- Datum: the seat on the stator housing, on the motor's axis; plus is rearward.
- Carries a servo motor's rear bearing: 47 mm outside, from -5 to +9, 251 N radial. Its outer ring must slide but not spin. Behind it: 0.5 mm shim, 38 x 46 wave washer in 2 mm.
- Stator housing: 121 mm bore, 7 deep, to be sealed; M5 threads at (±33.5, ±58); a 3 mm dowel at (58, -33.5) stands 4 out. Outline: a cross 129 across, arms 81 wide.
- Rear housing: gasket face at +11, outside a 100 mm circle; M4 screws at (±54, ±30); 3.2 mm dowel holes at (±57, -16).
- Encoder tether: M3 screws at (0, ±30), seat at +18. The encoder's own screw heads, at (±16, 0), reach forward to +15.9.
- An M4 earth screw, and an opening at (-41, 0) for an 8.5 x 21 header in a rubber grommet.
- A 14 mm shaft tail passes through. In front, a ring-shaped board, 66 bore and 111 outside, reaches +3.5; the insulator under it, 112.2 across, reaches +0.5.
- 10,000 a year.

Bosses, hub and rim at different heights suit a die casting in A380, and all of them draw along the axis. Spigot and bearing seat are then turned in one chucking, so they share an axis.

The seat is bored to 47.01 mm, which lets the outer ring slide. It ends at +11.5: the bearing's end at 9, plus shim and washer room. A groove 49.5 mm across holds a 1.5 mm O-ring that grips the ring against spinning. The hub's wall is about 4 mm, and 2.8 at that groove; a 4 mm web with six low ribs ties it to the rim.

The spigot is 120.97 mm, with a groove for a 118 x 2 O-ring that the bore squeezes by 0.5 mm. The spigot does the centring, so the dowel at (58, -33.5) gets a 3.2 mm hole with play. Two reamed holes on the rear face hold the next housing's dowels. The M5 heads sink into counterbores below the gasket, and cored holes lighten the lobes.

CAD program (FreeCAD, mm):

```python
"""Rear shield.

Z = 0 is the seat on the stator housing. SHIELD_AT, REAR_BEARING_AT and CREEP_RING_AT count from the motor's flange face, 97 mm in front of it.
"""

import FreeCAD as App
import Part
from FreeCAD import Vector
from math import cos, radians, sin, tan

STOCK = 0.5  # on cast faces that are machined
DRAFT, CORE_DRAFT = 1.5, 3
CAST_FILLET = 1
LEAD_IN = 0.5
DRILL_POINT = 140
PITCH = {2.5: 0.45, 3: 0.5, 4: 0.7, 5: 0.8, 6: 1}
CLEARANCE = {2.5: 2.9, 3: 3.4, 4: 4.5, 5: 5.5}
FRAME = 130
FLANGE_T = 12
SCREW_PCD, SCREW_SPREAD = 134, 15  # four M5 screws, each 15 degrees from a diagonal
SCREW_BORE = 9.5
SCREW_SEAT = 5.5
RIB_COUNT = 6
BODY_W, SHOULDER, RELIEF_R, LOBE_R = 129, 40.5, 17, 6
HOUSING_L = 85
SHIELD_T = 11
SHIELD_AT = FLANGE_T + HOUSING_L
SPIGOT_D, SPIGOT_PLAY, SPIGOT_L, SPIGOT_BORE = 121, 0.03, 6, 114  # H7/h6
ORING_BORE = 118
GROOVE_W = 2.7
GROOVE_FROM = 1.5
DOWEL_D = 3
DOWEL_REAM = 4
DOWEL_DRILL = 5
DOWEL_PILOT = 2.8
DOWEL_SLIP, DOWEL_SLIP_SINK = 3.2, 4  # a dowel is pressed into one piece and has 0.2 of play in the other, so that it fights neither a spigot nor its twin
SHIELD_DOWEL = (58, -33.5)
REAR_BEARING = (20, 47, 14)
SEAT_FIT = 0.01
REAR_BEARING_AT = 92
CREEP_GROOVE_D = 49.5
CREEP_GROOVE_W = 2.1
CREEP_RING_AT = 96
SHIM = (37, 46.8, 0.5)
WAVE_ROOM = 2
HEADER_R = 41
HEADER_ANGLE = 180
SHIELD_WEB = (6.5, 10.5)
SHIELD_PIN, SHIELD_PIN_FLOOR, SIDE_PIN_AT, TOP_PIN_AT = 5, 3.5, (59, 22), (22, 59)  # cored
SHORT_PIN, SHORT_PIN_FLOOR, SHORT_PINS_AT = 4.4, 7, ((49.5, 35), (58.5, 35), (37, 49.5))  # cored
SHIELD_LAND_D, REAR_HUB_D, REAR_HUB_TOP, TAIL_HOLE = 100, 56, 14.5, 20
REAR_RIB_W, REAR_RIB_H = 3, 3
TETHER_PCD, TETHER_BOSS, TETHER_BOSS_TOP, TETHER_THREAD, TETHER_DRILL = 60, 8, 18, 7, 8.5
EARTH_R, EARTH_ANGLE, EARTH_BOSS, EARTH_BOSS_TOP = 41, 120, 11, 13.5
WINDOW = (12, 24.5)
WINDOW_R = 2.5
REAR_SCREW, REAR_THREAD, REAR_DRILL, REAR_DOWEL = (54, 30), 7.5, 8.8, (57, -16)
TAP_LEAD = 3.1
TAP_LEAD_L = 5.5


def polar(r, angle):
    return r * cos(radians(angle)), r * sin(radians(angle))


def turned_by(point, angle):
    """A corner (x, y, and perhaps a radius) turned about the origin."""
    c, s = polar(1, angle)
    return (point[0] * c - point[1] * s, point[0] * s + point[1] * c, *point[2:])


def lean(height, angle):
    return height * tan(radians(angle))


def four(x, y):
    return [(x, y), (-x, y), (-x, -y), (x, -y)]


SHIELD_SCREWS = four(*polar(SCREW_PCD / 2, 45 + SCREW_SPREAD))
REAR_SCREWS = four(*REAR_SCREW)
REAR_DOWELS = four(*REAR_DOWEL)[:2]
TETHER_SCREWS = [polar(TETHER_PCD / 2, angle) for angle in (90, 270)]
EARTH_SCREW = polar(EARTH_R, EARTH_ANGLE)
HEADER_CENTRE = polar(HEADER_R, HEADER_ANGLE)


def outline(corners, z=0, up=Vector(0, 1, 0)):
    """A closed wire; a corner's second value counts along up, its third value rounds it."""
    points = [Vector(corner[0], 0, z) + up * corner[1] for corner in corners]
    bends = []
    for i, (corner, point) in enumerate(zip(corners, points)):
        if len(corner) == 3:
            radius = corner[2]
            back = (points[i - 1] - point).normalize()
            ahead = (points[(i + 1) % len(points)] - point).normalize()
            half = back.getAngle(ahead) / 2
            inward = (back + ahead).normalize()
            reach = radius / tan(half)
            bends.append((point + back * reach, point + inward * (radius / sin(half) - radius), point + ahead * reach))
        else:
            bends.append((point, None, point))
    edges = []
    for i, (start, middle, end) in enumerate(bends):
        edges.append(Part.LineSegment(bends[i - 1][2], start).toShape())
        if middle is not None:
            edges.append(Part.Arc(start, middle, end).toShape())
    return Part.Wire(edges)


def half_section(*corners):
    """Corners (radius, height) to revolve about Z."""
    return Part.Face(outline(corners, up=Vector(0, 0, 1)))


def turned(*corners):
    """The solid of a half section."""
    return half_section(*corners).revolve(Vector(0, 0, 0), Vector(0, 0, 1), 360)


def placed(shape, places, z=0):
    """Copies of a shape at each (x, y), at the level z."""
    return [shape.translated(Vector(x, y, z)) for x, y in places]


def body_corners(inset=0):
    """The body's section, with a hollow at each corner for the mounting bolts' key."""
    side, shoulder = BODY_W / 2 - inset, SHOULDER - inset
    quarter = [(side, shoulder, LOBE_R - inset), (shoulder, shoulder, RELIEF_R + inset), (shoulder, side, LOBE_R - inset)]
    return [turned_by(corner, 90 * k) for k in range(4) for corner in quarter]


def window_corners(inset=0):
    x, y = HEADER_CENTRE
    return [(x + dx, y + dy, WINDOW_R - inset) for dx, dy in four(WINDOW[0] / 2 - inset, WINDOW[1] / 2 - inset)]


def drilled(d, depth, core, core_depth, sink=0):
    """A tapped or reamed blind hole from z = 0 downward, ending in the drill's point."""
    point = core / 2 / tan(radians(DRILL_POINT / 2))
    mouth = [(sink / 2, 0), (d / 2, (d - sink) / 2)] if sink else [(d / 2, 0)]
    return turned((0, 0), *mouth, (d / 2, -depth), (core / 2, -depth), (core / 2, -core_depth), (0, -core_depth - point))


def tapped(d, depth, drill_depth, sink=0):
    return drilled(d, depth, d - PITCH[d], drill_depth, sink)


def dowel_hole():
    """Reamed, for the end that is pressed in."""
    return drilled(DOWEL_D, DOWEL_REAM, DOWEL_PILOT, DOWEL_DRILL, DOWEL_D + LEAD_IN)


def slip_hole(depth=DOWEL_DRILL):
    """Drilled from z = 0 upward, for a dowel's free end."""
    return turned((0, 0), (DOWEL_SLIP_SINK / 2, 0), (DOWEL_SLIP / 2, (DOWEL_SLIP_SINK - DOWEL_SLIP) / 2), (DOWEL_SLIP / 2, depth),
                  (0, depth + lean(DOWEL_SLIP / 2, 90 - DRILL_POINT / 2)))


def stepped_hole(bore, seat, hole, length):
    """A counterbored hole from z = 0 downward, with a chamfered mouth."""
    edge = LEAD_IN / 2
    return turned((0, 0), (bore / 2 + edge, 0), (bore / 2, -edge), (bore / 2, -seat), (hole / 2, -seat), (hole / 2, -length), (0, -length))


def ring(bore, outside, width):
    return Part.makeCylinder(outside / 2, width).cut(Part.makeCylinder(bore / 2, width))


def core_pin(d, z, depth, angle=CORE_DRAFT):
    """A tapered pin of the die, d across at the level z; a negative depth goes down."""
    return turned((0, z), (d / 2, z), (d / 2 - lean(abs(depth), angle), z + depth, 0.6 * CAST_FILLET), (0, z + depth))


def drafted(corners, z, height, angle):
    """A section raised from z, narrowing by the draft angle; corners gives its corners for an inset."""
    return Part.makeLoft([outline(corners(), z), outline(corners(lean(height, angle)), z + height)], True, True)


def spigot_path(seat, way):
    """The turned outside of a shield's spigot, from its tip to its seat; way is the direction of the tip."""
    r, root = (SPIGOT_D - SPIGOT_PLAY) / 2, ORING_BORE / 2
    steps = [(r - LEAD_IN, SPIGOT_L), (r, SPIGOT_L - LEAD_IN), (r, GROOVE_FROM + GROOVE_W), (root, GROOVE_FROM + GROOVE_W), (root, GROOVE_FROM), (r, GROOVE_FROM), (r, 0)]
    return [(x, seat + way * z) for x, z in steps]


REAR_SEAT_FROM = REAR_BEARING_AT - SHIELD_AT - LEAD_IN
REAR_SEAT_FLOOR = REAR_BEARING_AT + REAR_BEARING[2] + SHIM[2] + WAVE_ROOM - SHIELD_AT


def rear_shield_casting():
    spigot, hub, seat = SPIGOT_D / 2 + STOCK, REAR_HUB_D / 2, REAR_BEARING[1] / 2 - STOCK
    under, over = SHIELD_WEB
    top, mouth, floor = SHIELD_T + STOCK, REAR_SEAT_FROM - STOCK, REAR_SEAT_FLOOR - STOCK
    casting = drafted(body_corners, -STOCK, SHIELD_T + 2 * STOCK, DRAFT)
    casting = casting.cut(turned(
        (0, -STOCK), (SPIGOT_BORE / 2 + 1, -STOCK), (SPIGOT_BORE / 2 + 1, over), (SHIELD_LAND_D / 2 - 1, over), (SHIELD_LAND_D / 2, top), (0, top)))
    # spigot, web and bearing hub
    casting = casting.fuse(turned(
        (spigot, 0), (spigot, -STOCK), (spigot - lean(SPIGOT_L, DRAFT), -SPIGOT_L), (SPIGOT_BORE / 2 + lean(under + SPIGOT_L, 2), -SPIGOT_L), (SPIGOT_BORE / 2, under, 2 * CAST_FILLET),
        (hub, under, 2 * CAST_FILLET), (hub - lean(under - mouth, CORE_DRAFT), mouth), (seat, mouth), (seat - lean(floor - mouth, DRAFT), floor, CAST_FILLET),
        (TAIL_HOLE / 2, floor), (TAIL_HOLE / 2 + lean(REAR_HUB_TOP - floor, CORE_DRAFT), REAR_HUB_TOP), (hub - lean(REAR_HUB_TOP - over, CORE_DRAFT), REAR_HUB_TOP, CAST_FILLET),
        (hub, over, CAST_FILLET), (spigot, over))).removeSplitter()
    # ribs that run down from the hub, bosses for the tether and the earth screw
    rib = half_section((hub - 1, over - 1), (hub - 1, over + REAR_RIB_H), (hub + 2, over + REAR_RIB_H), (SHIELD_LAND_D / 2 - 2, over), (SHIELD_LAND_D / 2 - 2, over - 1))
    rib = rib.extrude(Vector(0, REAR_RIB_W, 0)).translated(Vector(0, -REAR_RIB_W / 2, 0))
    raised = [rib.rotated(Vector(0, 0, 0), Vector(0, 0, 1), 90 + k * 360 / RIB_COUNT) for k in range(RIB_COUNT)]
    for places, d, face in ((TETHER_SCREWS, TETHER_BOSS, TETHER_BOSS_TOP), ([EARTH_SCREW], EARTH_BOSS, EARTH_BOSS_TOP)):
        height = face + STOCK - over
        raised += placed(Part.makeCone(d / 2 + lean(height, CORE_DRAFT), d / 2, height), places, over)
    casting = casting.fuse(raised).removeSplitter()
    # cored counterbores, leads and lightening holes in the lobes
    cores = placed(core_pin(SCREW_BORE - 2 * STOCK, top, -SCREW_SEAT), SHIELD_SCREWS)
    cores += placed(core_pin(TAP_LEAD, top, -TAP_LEAD_L), REAR_SCREWS)
    cores += placed(core_pin(SHIELD_PIN, top, SHIELD_PIN_FLOOR - top), four(*SIDE_PIN_AT) + four(*TOP_PIN_AT))
    cores += placed(core_pin(SHORT_PIN, top, SHORT_PIN_FLOOR - top), [place for xy in SHORT_PINS_AT for place in four(*xy)])
    # window for the stator's header
    cores.append(drafted(window_corners, under, over - under, CORE_DRAFT))
    return casting.cut(cores)


seat, far = (REAR_BEARING[1] + SEAT_FIT) / 2, FRAME
shield = rear_shield_casting()
shield = shield.cut(turned(*spigot_path(0, -1), (far, 0), (far, -SPIGOT_L)))
# bearing seat, down to the wave washer's floor
shield = shield.cut(turned(
    (0, -SPIGOT_L), (REAR_HUB_D / 2, -SPIGOT_L), (REAR_HUB_D / 2, REAR_SEAT_FROM), (seat + LEAD_IN, REAR_SEAT_FROM), (seat, REAR_SEAT_FROM + LEAD_IN),
    (seat, REAR_SEAT_FLOOR), (0, REAR_SEAT_FLOOR)))
shield = shield.cut(Part.makeCylinder(CREEP_GROOVE_D / 2, CREEP_GROOVE_W, Vector(0, 0, CREEP_RING_AT - SHIELD_AT - CREEP_GROOVE_W / 2)))
# gasket land and boss faces
shield = shield.cut(ring(SHIELD_LAND_D - 3, 2 * far, 1).translated(Vector(0, 0, SHIELD_T)))
facing = Part.makeCylinder(EARTH_BOSS / 2 + 0.5, 1)
shield = shield.cut(placed(facing, TETHER_SCREWS, TETHER_BOSS_TOP) + placed(facing, [EARTH_SCREW], EARTH_BOSS_TOP))

holes = placed(stepped_hole(SCREW_BORE, SCREW_SEAT, CLEARANCE[5], SHIELD_T), SHIELD_SCREWS, SHIELD_T)
holes += placed(tapped(4, REAR_THREAD, REAR_DRILL), REAR_SCREWS, SHIELD_T)
holes += placed(tapped(3, TETHER_THREAD, TETHER_DRILL), TETHER_SCREWS, TETHER_BOSS_TOP)
holes += placed(Part.makeCylinder(2, EARTH_BOSS_TOP), [EARTH_SCREW])
holes += placed(dowel_hole(), REAR_DOWELS, SHIELD_T)
holes += placed(slip_hole(), [SHIELD_DOWEL])
shield = shield.cut(holes)

result = shield.removeSplitter()
Part.show(result)
```
